Level wrist of a palletizing robot. Datum: wrist pivot; x forward, y left, z up. Millimetres.

- The forearm's eye, 84 wide and Ø80, turns between two bearings, Ø62 outside, which reach from y = ±68 to ±85; seals 40 × 55 × 7 inside them, lids with four M4 on Ø74. On the left the eye's pin has a collar, Ø48, that reaches y = 47.
- A gear unit hangs at x = 190 from a face at z = −48: spigot Ø112, twelve M6 on Ø128, Ø5 dowel.
- Its 80 mm square motor stands on the spigot, from z = −36 up, with its flange's corners rounded to Ø104.5; a plug Ø24 leaves to the right at z = 33.
- A levelling rod pulls on a Ø32 pin at x = 235, z = 170. The pin's head, Ø54 × 6 with four M4 on Ø42, faces right; the rod's eye begins at y = 93.
- Load 60 kg at x = 190; rod force 1.4 kN with the wrist's own weight, about 3 kN in hard starts.
- A lead bracket and a clip need M5 threads.
- 300 a year.

The pivot, the gear unit and the rod's pin must keep their places to each other, so a ductile-iron casting joins them in one piece; cores form the insides, and the seats are milled from three sides.

The motor stands in an open cup, 166 mm outside with 11 mm walls. That leaves 144 mm for the motor. The tightest place is the floor's Ø112 hole, in which the motor's flange stands: at 104.5 mm across its rounded corners it has nearly 4 mm all round. The cup's floor is 18 mm thick, which gives the M6 screws full threads. On the right the rim stops at z = 18, just under the plug; on the left the casting rises to the horn.

Two cheeks with Ø88 bosses hold the bearings. They begin at y = ±45, 3 mm beside the forearm's eye.

The horn's eye is 76 mm across and runs from y = 40 to 90, 3 mm short of the rod. It stands on the left cheek, close to the rod's plane, to keep the twist small.

CAD program (CadQuery, mm):

```python
"""Wrist housing."""

import math
import cadquery as cq

TOOL_X = 190
FRONT_PIVOT = (235, 170)  # x and z of the rod's pin in the horn, from the wrist pivot
ROD_Y = 120  # middle plane of the levelling rod
DRAFT = 1.5
SLOPE = math.tan(math.radians(DRAFT))
STOCK = 3  # on cast faces that are machined
LEAD_IN, SEAT_LEAD_IN = 0.8, 1.5  # the second where a seal or a pressed bearing goes in
EDGE_BREAK, EDGE_RUN_OUT = 0.5, 0.4  # the chamfer on cut edges that a hand meets, and how far outside the edge it ends
DRILL_POINT = 140
FIXTURE_D = 6.6  # holes by which a casting is screwed down for milling
PITCH = {4: 0.7, 5: 0.8, 6: 1}


def under(z, x=0, y=0):
    return cq.Plane((x, y, z), (1, 0, 0), (0, 0, -1))


def left(y, x=0, z=0):
    return cq.Plane((x, y, z), (-1, 0, 0), (0, 1, 0))


def right(y, x=0, z=0):
    return cq.Plane((x, y, z), (1, 0, 0), (0, -1, 0))


def polar(r, angle):
    return r * math.cos(math.radians(angle)), r * math.sin(math.radians(angle))


def ring(d, count, start=0):
    return [polar(d / 2, start + 360 * k / count) for k in range(count)]


def outline(*points):
    """A closed outline through corners (x, y) or (x, y, radius)."""
    face = cq.Face.makeFromWires(cq.Wire.makePolygon([cq.Vector(*p[:2]) for p in points], close=True))
    for x, y, *radius in points:
        if radius:
            corner = min(face.Vertices(), key=lambda v: math.hypot(v.X - x, v.Y - y))
            face = face.fillet2D(radius[0], [corner])
    return face.outerWire()


def turned(profile, face, at=((0, 0),)):
    """The bodies that a profile of (radius, height) corners sweeps about the normal of a face."""
    body = cq.Workplane("XZ").polyline(profile).close().revolve(360, (0, 0, 0), (0, 1, 0)).val()
    return cq.Workplane(face).pushPoints(list(at)).eachpoint(lambda place: body.moved(place), True)


def drum(face, d, z0, z1, parting):
    """A cast boss along the normal of a face, with draft away from the parting."""
    mid = min(max(parting, z0), z1)
    waist = [(d / 2, mid)] if z0 < mid < z1 else []
    return turned([(0, z0), (d / 2 - (mid - z0) * SLOPE, z0), *waist, (d / 2 - (z1 - mid) * SLOPE, z1), (0, z1)], face)


def slab(shape, y, thick, edge=0, draft=DRAFT):
    """A cast plate with an outline in x and z, from y along the y axis, with draft and rounded edges."""
    inset = abs(thick) * math.tan(math.radians(draft))
    end = shape.offset2D(-inset, "intersection")[0].moved(cq.Location((0, 0, -thick)))
    body = cq.Workplane(obj=cq.Solid.makeLoft([shape, end]).moved(cq.Location(right(y))))
    if edge:
        body = body.faces(">Y" if thick > 0 else "<Y").edges().fillet(edge)
    return body


def spot(face, d, high=STOCK + 1):
    """What is cleared above a round milled face."""
    return cq.Workplane(face).circle(d / 2).extrude(high)


def bore(face, steps, seats=()):
    """A stepped bore with a lead-in: (diameter, depth) from the face, widest first.

    The seats are the diameters that take a seal or a pressed bearing; each has a lead-in of its own.
    """
    profile, above = [(0, 0)], 0
    for d, depth in steps:
        lead = SEAT_LEAD_IN if d in seats else LEAD_IN * (d == steps[0][0])
        if lead:
            profile.append((d / 2 + lead, -above))
        profile += [(d / 2, -above - lead), (d / 2, -depth)]
        above = depth
    return turned([*profile, (0, -above)], face)


def drilled(face, at, d, depth, mouth=()):
    """Like holes in a face; the mouth is the profile of a wider part above the drilled hole."""
    tip = d / 2 / math.tan(math.radians(DRILL_POINT / 2))
    return turned([(0, 0), *(mouth or [(d / 2, 0)]), (d / 2, -depth), (0, -depth - tip)], face, at)


def tapped(face, at, d, depth):
    drill = round(d - PITCH[d] + 0.001, 1)
    return drilled(face, at, drill, depth + 2.5 * PITCH[d], [(d / 2, 0), (d / 2, -depth), (drill / 2, -depth)])


def reamed(face, at, d, depth):
    drill = d - 0.2
    return drilled(face, at, drill, depth + 2, [(d / 2, 0), (d / 2, -depth), (drill / 2, -depth)])


def boss_rim(face, d, high=0):
    """The broken edge round a cast boss, which has this diameter so far below its face."""
    r = d / 2 - high * SLOPE
    return turned([(r + EDGE_RUN_OUT, -EDGE_BREAK - EDGE_RUN_OUT), (r + EDGE_RUN_OUT, EDGE_BREAK),
                   (r - 2 * EDGE_BREAK, EDGE_BREAK)], face)


CASE_CIRCLE = ring(128, 12, 15)  # screws through the flange of the wrist's reducer
DOWEL, DOWEL_AT = (5, 12), (64, 0)  # diameter, length
BEARING_OUTSIDE = 62  # 30206
SEAL_40 = (40, 55, 7)
ROD_SEAL = (32, 45, 7)

EYE_D = 76
PIN_EYE_W, EYE_GAP, BEARING_EYE_W = 50, 3, 54
PIN_HEAD_D, PIN_HEAD_T, PIN_SCREWS = 54, 6, ring(42, 4, 45)
INNER_PIN_Y = ROD_Y - BEARING_EYE_W / 2 - EYE_GAP - PIN_EYE_W  # the horn's right face, which takes the pin's head

WRIST_EYE_W = 84
CUP_D, CUP_WALL, CUP_Z, CUP_FLOOR, CUP_RIM = 166, 11, -48, 18, 18
CHEEK_BOSS_D, CHEEK_BOSS_Y = 88, (WRIST_EYE_W / 2 + 3, 95)
inner, outer = CHEEK_BOSS_Y
CUP_FRONT = [(-90, CUP_Z - STOCK), (-90, CUP_RIM), (8, CUP_RIM), (inner, 96), (inner, 150), (90, 146), (90, CUP_Z - STOCK)]
CHEEK_SEAL_Y, WRIST_COLLAR = inner + 4, (48, 5)
RIGHT_CHEEK = [(0, 34), (70, CUP_RIM, 120), (150, CUP_RIM), (150, CUP_Z + 1), (100, CUP_Z + 1, 100), (0, -34)]
LEFT_CHEEK = [(0, 36), (90, 36, 150), (212, 176), (252, 160), (244, CUP_Z + 1), (100, CUP_Z + 1, 100), (0, -34)]
CHEEK_WINDOW = [(52, -6, 5), (178, -14, 10), (178, 92, 8), (108, 16, 120)]
HOUSING_SPIGOT = 112
WRIST_CAP_SCREWS = ring(74, 4, 45)
CHEEK_STEPS = [(BEARING_OUTSIDE, CHEEK_SEAL_Y + SEAL_40[2] + 2), (SEAL_40[1], CHEEK_SEAL_Y), (WRIST_COLLAR[0] + 2, inner - 2)]  # down to these y
CLIP_X, CLIP_Y, CLIP_Z = 60, 58, 50

# The cup, open to the front of the horn
cup_front = (
    cq.Workplane("YZ").polyline(CUP_FRONT).close().extrude(300)
    .edges(cq.selectors.NearestToPointSelector((150, 8, CUP_RIM))).fillet(45)
    .edges(cq.selectors.NearestToPointSelector((150, inner, 96))).fillet(90)
)
wrist = (
    cq.Workplane("XY", origin=(TOOL_X, 0, CUP_Z - STOCK)).circle(CUP_D / 2).extrude(220)
    .intersect(cup_front)
    .cut(slab(outline((90, CUP_RIM - 1), (178, CUP_RIM - 1), (178, 200), (90, 200)), 0, 100, draft=-DRAFT))
)

# Cheeks
wrist = wrist.union(slab(outline(*LEFT_CHEEK), inner, 27, edge=4))
wrist = wrist.cut(slab(outline(*CHEEK_WINDOW), inner - 5, 60, draft=-DRAFT))

# The cast pad under a P-clip
pad_top = CLIP_Z + (CLIP_Y - inner) * SLOPE
pad = outline((CLIP_X - 23, pad_top - 16, 3), (CLIP_X + 23, pad_top - 16, 3), (CLIP_X + 23, pad_top, 3), (CLIP_X - 23, pad_top, 3))
wrist = wrist.union(slab(pad, inner, 26, edge=2))
wrist = wrist.union(slab(outline(*RIGHT_CHEEK), -inner, -18, edge=3))

# web between the cheeks
web = cq.Workplane("XY", origin=(117, 0, CUP_Z + 2)).rect(50, 2 * inner + 12).extrude(12).edges("|Z").fillet(4)
wrist = wrist.union(web)

# Bosses
wrist = wrist.union(drum(left(0, *FRONT_PIVOT), EYE_D, INNER_PIN_Y - STOCK, INNER_PIN_Y + PIN_EYE_W + STOCK, inner))
for face in (left(0), right(0)):
    wrist = wrist.union(drum(face, CHEEK_BOSS_D + 1, inner, outer + STOCK, 0))

# The inside of the cup, and the cored holes of both cheeks and of the horn
floor, hole, r = CUP_Z + CUP_FLOOR, HOUSING_SPIGOT / 2 - STOCK, CUP_D / 2 - CUP_WALL
cup_room = (
    cq.Workplane("XZ")
    .moveTo(0, CUP_Z - 10)
    .lineTo(hole, CUP_Z - 10)
    .lineTo(hole, floor)
    .lineTo(r - 3, floor)
    .tangentArcPoint((3, 3))
    .lineTo(r, 60)
    .lineTo(54, 124)
    .lineTo(0, 124)
    .close()
    .revolve(360, (0, 0, 0), (0, 1, 0))
    .translate((TOOL_X, 0, 0))
)
wrist = wrist.cut(cup_room)

(seat, step), neck = CHEEK_STEPS[0], CHEEK_STEPS[-1][0] / 2 - STOCK
cheek_room = [(0, inner), (neck, inner), (neck, step + STOCK), (seat / 2 - STOCK, step + STOCK),
              (seat / 2 - STOCK - 2, outer + 40), (0, outer + 40)]
for face in (left(0), right(0)):
    wrist = wrist.cut(turned(cheek_room, face))
wrist = wrist.cut(drum(left(0, *FRONT_PIVOT), ROD_SEAL[0] - 5, 15, outer + 25, inner))

# The cup's sole
sole = under(CUP_Z, TOOL_X)
cuts = [
    spot(sole, CUP_D + 8, 6),
    bore(sole, [(HOUSING_SPIGOT, CUP_FLOOR + 2)]),
    tapped(sole, CASE_CIRCLE, 6, CUP_FLOOR + 3),
    reamed(sole, [DOWEL_AT], DOWEL[0], DOWEL[1] / 2 + 1),
    boss_rim(sole, CUP_D),
]

# The cheeks' bearings
for face in (left(outer), right(-outer)):
    cuts += [
        spot(face, CHEEK_BOSS_D + 6),
        bore(face, [(d, outer - y) for d, y in CHEEK_STEPS], (SEAL_40[1],)),
        tapped(face, WRIST_CAP_SCREWS, 4, 10),
    ]

# The horn's eye, which holds a pin
pin_face, far_face = right(INNER_PIN_Y, *FRONT_PIVOT), left(INNER_PIN_Y + PIN_EYE_W, *FRONT_PIVOT)
cuts += [
    spot(pin_face, EYE_D + 6),
    bore(pin_face, [(PIN_HEAD_D + 0.4, PIN_HEAD_T), (ROD_SEAL[0], PIN_EYE_W + STOCK)]),
    tapped(right(INNER_PIN_Y + PIN_HEAD_T, *FRONT_PIVOT), PIN_SCREWS, 4, 9),
    spot(far_face, EYE_D + 6),
    boss_rim(pin_face, EYE_D, abs(INNER_PIN_Y - inner)),
    boss_rim(far_face, EYE_D, abs(INNER_PIN_Y + PIN_EYE_W - inner)),
]

# For a P-clip, square to a top face that has draft along y
clip_face = cq.Plane((CLIP_X, CLIP_Y, CLIP_Z), (1, 0, 0), (0, SLOPE, 1))
# spare, for a gripper's fittings
side_x, side_y = polar(CUP_D / 2, -90 - 13)
side_face = cq.Plane((TOOL_X + side_x, side_y, -18), (-side_y, side_x, 0), (side_x, side_y, 0))
cuts += [
    tapped(clip_face, [(0, 0)], 5, 12),
    tapped(side_face, [(0, -12), (0, 12)], 5, 6),
    tapped(right(-63, 96, -14), [(0, -14), (0, 14)], 5, 12),
    drilled(left(CUP_D / 2), [(-70, -20), (-215, 105)], FIXTURE_D, 48),
    drilled(right(-CUP_D / 2), [(70, -20)], FIXTURE_D, 48),
]

for waste in cuts:
    wrist = wrist.cut(waste)

result = wrist
```
